This is the movable nose of a robotic mower, which runs into trees and furniture and must give way by 12 mm, then stop. Take the ground under the drive axle as datum, x rearward and z up. Two guides stand at y ±104 mm with front faces at x −150, each 24 mm wide from z 64 to 92, under a plate 42 mm wide that reaches forward to x −161 between z 92 and 95; a sensor board above the plate, from z 99 up, reaches x −164. Through each, in a slot with 0.6 mm of play to either side, runs an 8 mm shoulder screw at z 74, whose M6 thread, 11 mm long, enters the bumper at x −180; a 12 mm spring round it fills the 30 mm between. A 10 mm ring magnet sits at x −169, z 86 above each screw, held by a 2.9 mm screw. Fixed trim begins at z 100, the wheels' treads at x −105, and the ground needs 50 mm of clearance. The worst knock is 300 N on the middle. Outdoors all year; 20,000 a year.

A knock on the middle has to reach two guides 208 mm apart without cracking the part, in frost too. I mould it in black, UV-stabilised PP impact copolymer, because plain PP turns brittle near 0 °C, with 3 mm walls, as a bow that wraps round the nose between z 57 and 97; two pads on top reach z 98.5.

Three ribs inside, at z 63, 74 and 86, carry the load outward. Beside each spring two stops end at x −162, so they meet the guide after exactly 12 mm and the spring is never crushed. The middle rib is thicker between the screw's boss and these stops.

The M6 threads sit in heat-set brass inserts, in 8 mm holes 12.7 mm deep, because PP alone would creep under a preloaded screw. Posts carry the magnets.

The ends stop near x −123, which leaves 6 mm to the treads at full travel when both sides give way together. A knock on one corner can slew the bumper by up to 2.7° in the guides' slots; that end then runs some 4 mm further, and only about 2 mm is left. Bosses, ribs and the four outer grooves all follow the draw toward the nose, so the mould needs no slides.

The model, in build123d:

```python
"""Bumper."""

import math
from build123d import *

CUT = Mode.SUBTRACT
SIDES = (-1, 1)  # left, right


def slope(degrees):
    return math.tan(math.radians(degrees))


SMALL_PILOT = 2.3
SMALL_BOSS = 6.4
INSERT_M6 = (8, 12.7, 13.6)
TRIM_WALL = 3.0
BUMPER_FOOT, BUMPER_BAND, BUMPER_TOP, BUMPER_END, BUMPER_SHELF = 57, 87, 97, -124, 11
BUMPER = [(-211, 0), (-208, 60), (-199, 120), (-186, 175), (-176, 218), (-143, 221), (-100, 224), (-60, 227)]
BUMPER_GROOVES, BUMPER_GROOVE_END = (63, 69, 75, 81), -150
GLIDE_X, GLIDE_Y, GLIDE_W, GLIDE_TOP = -186, 116, 14, 98.5  # pads on the bumper's shelf
GUIDE_Y = 104
GUIDE_Z = 74
GUIDE_X0 = -150
BUMPER_TRAVEL = 12  # of the 0.8 J at 0.35 m/s the springs can take 0.47 J, and the braked wheels 0.6 J after the first 3 mm
PIN_X = -180
BUMPER_MAGNET_X, BUMPER_MAGNET_Z = -169, 86
BUMPER_RIBS = [(63, -170), (GUIDE_Z, PIN_X - 1), (BUMPER_MAGNET_Z, -170)]  # z, x of the rear edge


def both(half):
    """Corners of a whole outline, anticlockwise, from those of its half at +y, nose to tail."""
    return [(x, -y, r) for x, y, r in half] + [c for c in half[::-1] if c[1]]


def oblong(x0, x1, y0, y1, r=0):
    return [(x0, y0, r), (x1, y0, r), (x1, y1, r), (x0, y1, r)]


def outline(corners, z=0, grow=0):
    """A wire through corners (x, y, radius), anticlockwise, moved outward by grow."""
    spots, arcs = [Vector(x, y, z) for x, y, _ in corners], []
    for k, spot in enumerate(spots):
        a, b = (spot - spots[k - 1]).normalized(), (spots[(k + 1) % len(spots)] - spot).normalized()
        turn = math.atan2(a.cross(b).Z, a.dot(b))
        out = Vector(a.Y + b.Y, -a.X - b.X).normalized()
        spot += out * (grow / math.cos(turn / 2))
        r = corners[k][2] and max(corners[k][2] + math.copysign(1, turn) * grow, 0.3)
        run = r * abs(math.tan(turn / 2))
        arcs.append((spot - a * run, spot - out * math.copysign(r / math.cos(turn / 2) - r, turn), spot + b * run))
    edges = []
    for k, arc in enumerate(arcs):
        edges.append(Edge.make_line(arcs[k - 1][2], arc[0]))
        if corners[k][2]:
            edges.append(Edge.make_three_point_arc(*arc))
    return Wire(edges)


def stack(corners, *levels):
    """A solid over an outline, through levels (z, grow)."""
    return Solid.make_loft([outline(corners, z, grow) for z, grow in levels], ruled=True)


def block(corners, z0, z1, grow=0, draft=1.0):
    """An outline at z0, drawn to z1 and narrowing by its draft."""
    if not draft:
        return Solid.extrude(Face(outline(corners, z0, grow)), (0, 0, z1 - z0))
    return stack(corners, (z0, grow), (z1, grow - abs(z1 - z0) * slope(draft)))


def turned(*profile):
    """A solid about z from a closed profile of (radius, z)."""
    return Solid.revolve(Face(Wire.make_polygon([(r, 0, z) for r, z in profile])), 360, Axis.Z)


def peg(d, z0, z1, draft=1.0):
    """A boss or core pin: d across at z0, narrowing toward z1."""
    return turned((0, z0), (d / 2, z0), (d / 2 - abs(z1 - z0) * slope(draft), z1), (0, z1))


def rod(d, z0, z1):
    return peg(d, z0, z1, 0)


def pilot(d, z0, z1):
    """The hole for a thread-forming screw, with a lead-in at z0."""
    way = math.copysign(1, z1 - z0)
    return turned((0, z0), (d / 2 + 0.6, z0), (d / 2 + 0.06, z0 + way * 0.6), (d / 2 + 0.06 - abs(z1 - z0) * slope(0.5), z1), (0, z1))


def along_x(x, y, z):
    """A place whose z points to the tail."""
    return Plane((x, y, z), x_dir=(0, 1, 0), z_dir=(1, 0, 0)).location


def blend(four, u):
    weights = ((1 - u) ** 3, 3 * u ** 3 - 6 * u * u + 4, -3 * u ** 3 + 3 * u * u + 3 * u + 1, u ** 3)
    return [sum(w * v for w, v in zip(weights, column)) / 6 for column in zip(*four)]


def station(rows, t, ys=(1,)):
    """The fair curve drawn by a table's rows, its control points, at t; the table is mirrored past its ends."""
    last = len(rows) - 1
    k = math.floor(t)
    row = lambda i: rows[i] if 0 <= i <= last else [-v if j in ys else v for j, v in enumerate(rows[-i if i < 0 else 2 * last - i])]
    return blend([row(i) for i in range(k - 1, k + 3)], t - k)


def outward(rows, t):
    a, b = station(rows, t - 0.01), station(rows, t + 0.01)
    return Vector(a[1] - b[1], b[0] - a[0]).normalized()


def steps(a, b, count):
    return [a + (b - a) * k / count for k in range(count + 1)]


def fair(points):
    return Edge.make_spline(points, parameters=list(range(len(points))))


def horseshoe(lines):
    """A solid through level curves; lines run from the middle of the U out to its end at +y, each from foot to top."""
    rings = []
    for half in zip(*lines):
        points = [Vector(p.X, -p.Y, p.Z) for p in half[:0:-1]] + list(half)
        rings.append(Wire([fair(points), Edge.make_line(points[-1], points[0])]))
    return Solid.make_loft(rings, ruled=True)


def band_point(rows, t, z, foot, depth=0):
    return Vector(*station(rows, t)[:2], z) - outward(rows, t) * (depth + (z - foot) * slope(2))


def bow(depth=0):
    """The bumper leaves its mould toward the nose, so foot and top close in that way."""
    levels = [(BUMPER_FOOT - depth, 0, 1, -0.6), (BUMPER_BAND - depth / 3, 0, 1, 0), (BUMPER_TOP - 3 - depth * 0.8, 6, 0.55, 0.6), (BUMPER_TOP - depth, BUMPER_SHELF + 4, 0.3, 0.6)]
    drafted = lambda p, draft: p + Vector(0, 0, (p.X - BUMPER_END) * slope(draft))
    return horseshoe([[drafted(band_point(BUMPER, t, z, BUMPER_FOOT, depth * share + back), draft) for z, back, share, draft in levels] for t in steps(0, 6, 24)])


def grooved(rows, ts, foot, heights):
    """What stands proud of a band, with a vee dipping into it at each height."""
    levels = [(foot - 9, -1)] + [level for z in heights for level in ((z - 1.5, -1), (z - 0.3, 1), (z + 0.3, 1), (z + 1.5, -1))] + [(heights[-1] + 9, -1)]
    return horseshoe([[band_point(rows, t, z, foot, depth) for z, depth in levels] for t in ts])


def bumper_grooves():
    return block(oblong(-240, BUMPER_GROOVE_END, -250, 250), BUMPER_GROOVES[0] - 4, BUMPER_GROOVES[-1] + 4, draft=0) - grooved(BUMPER, steps(0, 6, 24), BUMPER_FOOT, BUMPER_GROOVES)


def glide_pads(depth=0):
    pad = block(oblong(depth - GLIDE_W / 2, GLIDE_W / 2 - depth, BUMPER_TOP - 2.6 - depth, GLIDE_TOP - depth), depth, 20, draft=-0.6)
    return [along_x(GLIDE_X, side * GLIDE_Y, 0) * pad for side in SIDES]


hole, deep, boss = INSERT_M6
with BuildPart() as room:
    add([bow(TRIM_WALL), *glide_pads(2.5)])
    # three ribs carry a knock on the middle out to the guides
    add([along_x(x, 0, z) * block(oblong(-200, 200, -0.9, 0.9), 0, -45, draft=-0.6) for z, x in BUMPER_RIBS], mode=CUT)
    for side in SIDES:
        # boss for the guide pin, a post for the magnet, and a stop each side of the spring that meets the guide's side walls
        at, stop = along_x(PIN_X, side * GUIDE_Y, GUIDE_Z), GUIDE_X0 - BUMPER_TRAVEL - PIN_X
        stops = [block(oblong(y - 1.1, y + 1.1, BUMPER_RIBS[0][0] - GUIDE_Z, BUMPER_RIBS[-1][0] - GUIDE_Z), stop, -40, draft=-0.6) for y in (-11, 11)]
        web = block(oblong(-0.9, 0.9, BUMPER_RIBS[0][0] - GUIDE_Z, BUMPER_MAGNET_Z - GUIDE_Z), -1, -30, draft=-0.6)
        tie = block(oblong(-11, 11, -1.6, 1.6), -0.5, -30, draft=-0.6)  # the middle rib is thicker from the boss to the stops
        add([at * shape for shape in (peg(boss, 0, -30, -0.6), web, tie, *stops)], mode=CUT)
        add(along_x(BUMPER_MAGNET_X, side * GUIDE_Y, BUMPER_MAGNET_Z) * peg(SMALL_BOSS, 0, -40, -0.6), mode=CUT)
with BuildPart() as bumper:
    add([bow(), *glide_pads()])
    add(room.part, mode=CUT)
    add(block(both([(-188, 0, 500), (-176, 130, 200), (-156, 192, 20), (-60, 200, 0)]), BUMPER_TOP - 4.5, GLIDE_TOP + 1, draft=3), mode=CUT)
    add(block(oblong(BUMPER_END, 0, -250, 250), BUMPER_FOOT - 5, BUMPER_TOP + 1, draft=1), mode=CUT)
    add(bumper_grooves(), mode=CUT)
    for side in SIDES:
        with Locations(along_x(PIN_X, side * GUIDE_Y, GUIDE_Z)):
            add([rod(hole, 0, -deep), peg(hole - 0.6, -deep, -16.8)], mode=CUT)
        with Locations(along_x(BUMPER_MAGNET_X, side * GUIDE_Y, BUMPER_MAGNET_Z)):
            add(pilot(SMALL_PILOT, 0, -27.5), mode=CUT)

result = bumper.part
```
